- Cover for the bottom of a survey boat's instrument well, used when no instrument is aboard. It keeps the hull smooth at up to 6 m/s.
- Seat: a recess in the hull's bottom, 4 mm deep, with a flat floor 272 mm across and a 243.4 mm opening in it. Its sides slope out to 292 mm across at the keel's plane.
- Fixing points: eight M4 threads on a 258 mm circle, the first 22.5° from the centre line. Nothing may stand below the keel's plane.
- The well behind it isn't sealed off: it has to fill when the boat is launched and empty when it is lifted. A hose near its top lets the air out and in.
- Sun, salt water and scraping on slipways.
- 200 a year.

Flush is the main demand, so the plate is as thick as the recess is deep, 4 mm. It is 270 mm across, which leaves 1 mm all round and about 13 mm of bearing on the recess's floor. As the recess's sides slope, a groove stays open round the plate, 11 mm wide at the keel's plane. So the hull isn't smooth there: the water meets the plate's square edge, 4 mm high. This must change: the edge has to slope out with the recess's sides, from 270 mm across at the floor to 290 mm at the keel's plane, which leaves 1 mm all the way down. Its thin rim is then blunted by about 0.5 mm, so that slipways don't chip it.

ASA sheet stands sun and water. A router cuts the disc, as a laser would melt its edge and free hydrogen cyanide from the ASA, and a jig guides the drilling of the eight 4.5 mm holes and their 90 degree countersinks. These are 9 mm wide and 2.25 mm deep, so the M4 heads sink in and 1.75 mm of plate remains under the cone.

An 8 mm hole in the middle lets the well fill and drain. No gasket is needed, as water stands on both sides.

CAD program (CadQuery, mm):

```python
"""Well plate. Closes the well flush when no instrument is aboard.

Drawn upside down: z = 0 lies on the recess's floor, and the countersunk face at z = 4 lies in the keel's plane.
"""

import cadquery as cq

RECESS = 4
WELL_D = 270
WELL_SCREW_R = 129

result = (
    cq.Workplane("XY")
    .circle(WELL_D / 2)
    .extrude(RECESS)
    .faces(">Z")
    .workplane(origin=(0, 0, RECESS))
    .hole(8)
    .polarArray(WELL_SCREW_R, 45 * 0.5, 360, 8)
    .cskHole(4.5, 9, 90)
)
```
